In the door of a wafer pod, a quarter turn of the load port's key must draw two opposed bolts. Design the cam between them. Radii are from its axis, heights from the door's inner face; mm.

- Key: comes in through a 5.3 × 14 slot in a cover whose inside is at height 19.5. It turns 90° with at most 1.7 N m and may have 5° of play.
- Bolts: their arms lie below height 9.7. Follower pins of 6 rise to 13 and move from radius 31.5, locked, to 20.5, against some 20 N each.
- Pivot: 15 across at its foot, on a floor at height 3; top at height 9.8.
- Stops: blocks at radius 11 to 16, up to height 9, let lugs 3 wide turn 90°.
- Detent: a leaf spring's nose reaches radius 36.5 when free. Shaking must not turn the cam at either end.
- Room: radius 42.4.
- Low wear, static-dissipative, washed at 70 °C.
- Two per door: 40,000 a year.

A crank of 11 mm radius would give the stroke in a quarter turn, but it rests at only one end, and at the other the key's play would leave a bolt short. This cam has two curved tracks instead. They move the bolts during 70 degrees and rest for 10 degrees at each end, twice the key's play.

On average the bolts ask for 2 × 20 N × 11 mm/1.22 rad = 360 N mm, or 0.36 N m. That leaves most of the 1.7 N m for friction and peaks. Tracks 6.4 mm wide push and pull the 6 mm pins, so no return spring is needed.

The rim has V notches 4 mm deep. Their flanks take up about 10 degrees each, so the spring finishes the turn while the bolts rest. Two lugs underneath meet the stops.

Every feature repeats after half a turn, so the cam cannot go in the wrong way round.

A hub under the 3 mm disc runs on the pivot with about 0.2 mm of clearance a side. Injection-moulded, carbon-filled PEEK keeps wear low and is dissipative.

The model, in build123d:

```python
"""Latch cam."""

import math
from functools import cache
from build123d import *

DRAFT = 1
CUT = Mode.SUBTRACT
ON_BASE = (Align.CENTER, Align.CENTER, Align.MIN)
PLAY = 0.2


def span(x0, x1, y0, y1):
    return [(x0, y0), (x1, y0), (x1, y1), (x0, y1)]


KEY_SLOT = (5.3, 14)
KEY_TURN = 90
LEAD = 1
DOOR_T = 22
DOOR_WALL = 3
COVER_T = 2.5
CAM_R, CAM_Z, CAM_T, PIVOT_D, LOCKED_R, STROKE, FOLLOWER_D = 41, 10, 3, 15, 31.5, 11, 6
CAM_LUG, DETENT_RAMP, DWELL = (15.5, 1.5), 8.5, 10  # the stop lug's reach and half width; half width of a notch; degrees of rest at each end
ARM_Z = DOOR_WALL + PLAY
DETENT_DEEP = 4


def posts(places, d, start, end, mode=Mode.ADD, plane=Plane.XY, draft=DRAFT):
    """Round bosses or cored holes: d across at start, narrowing toward end."""
    high = abs(end - start)
    with Locations(*(plane.location * Location((x, y, start), (180 * (end < start), 0, 0)) for x, y in places)):
        if draft:
            Cone(d / 2, d / 2 - high * math.tan(math.radians(draft)), high, align=ON_BASE, mode=mode)
        else:
            Cylinder(d / 2, high, align=ON_BASE, mode=mode)


def pads(outlines, start, end, mode=Mode.ADD, plane=Plane.XY, r=0, draft=DRAFT):
    """Pads or pockets: these outlines at start, narrowing toward end."""
    with BuildSketch(plane.offset(start)) as sketch:
        for outline in outlines:
            add(Face(Wire.make_polygon(outline)))
        if r:
            fillet(sketch.vertices(), r)
    extrude(sketch.sketch, end - start, dir=plane.z_dir, taper=draft, mode=mode)


def around(places, w, h):
    return [span(x - w / 2, x + w / 2, y - h / 2, y + h / 2) for x, y in places]


def paired(*outlines):
    return [[(side * x, y) for x, y in outline][::side] for outline in outlines for side in (1, -1)]


@cache
def make_cam():
    # Two tracks each pull an arm in by the stroke in a quarter turn; they dwell at both ends, where the detent finishes the turn; drawn midway through that quarter turn
    top, half, moving = CAM_Z + CAM_T, KEY_TURN / 2, KEY_TURN / 2 - DWELL
    on_track = lambda a: Vector(0, LOCKED_R - STROKE * min(max((1 + a / moving) / 2, 0), 1)).rotate(Axis.Z, a)
    turns = (-half - 3, -moving, moving, half + 3)
    with BuildPart() as cam:
        with BuildSketch(Plane.XY.offset(CAM_Z)):
            Circle(CAM_R)
            for a, b in zip(turns, turns[1:]):
                for angle in (0, 180):
                    SlotArc(Edge.make_three_point_arc(on_track(a), on_track((a + b) / 2), on_track(b)), FOLLOWER_D + 2 * PLAY, rotation=angle, mode=CUT)
            with PolarLocations(CAM_R - DETENT_DEEP, 360 // KEY_TURN, half):
                Polygon((0, 0), (DETENT_DEEP, -DETENT_RAMP), (DETENT_DEEP, DETENT_RAMP), align=None, mode=CUT)
        extrude(amount=CAM_T)
        posts([(0, 0)], PIVOT_D + 5, CAM_Z, ARM_Z)
        pads(paired(span(PIVOT_D / 2 + 1, CAM_LUG[0], -CAM_LUG[1], CAM_LUG[1])), CAM_Z, ARM_Z)
        posts([(0, 0)], PIVOT_D + 2 * PLAY, ARM_Z, CAM_Z, CUT)
        socket = Plane(Rot(0, 0, -half))
        pads(around([(0, 0)], KEY_SLOT[0] + 5, KEY_SLOT[1] + 5), top, DOOR_T - COVER_T - PLAY, plane=socket, r=2.5)
        pads(around([(0, 0)], KEY_SLOT[0] + 0.1, KEY_SLOT[1] + 0.1), DOOR_T - COVER_T, CAM_Z, CUT, socket, draft=0.5)
        pads(around([(0, 0)], KEY_SLOT[0] + 2 * LEAD, KEY_SLOT[1] + 2 * LEAD), DOOR_T - COVER_T, DOOR_T - COVER_T - 2 * LEAD, CUT, socket, draft=30)
    return cam.part


result = make_cam()
```
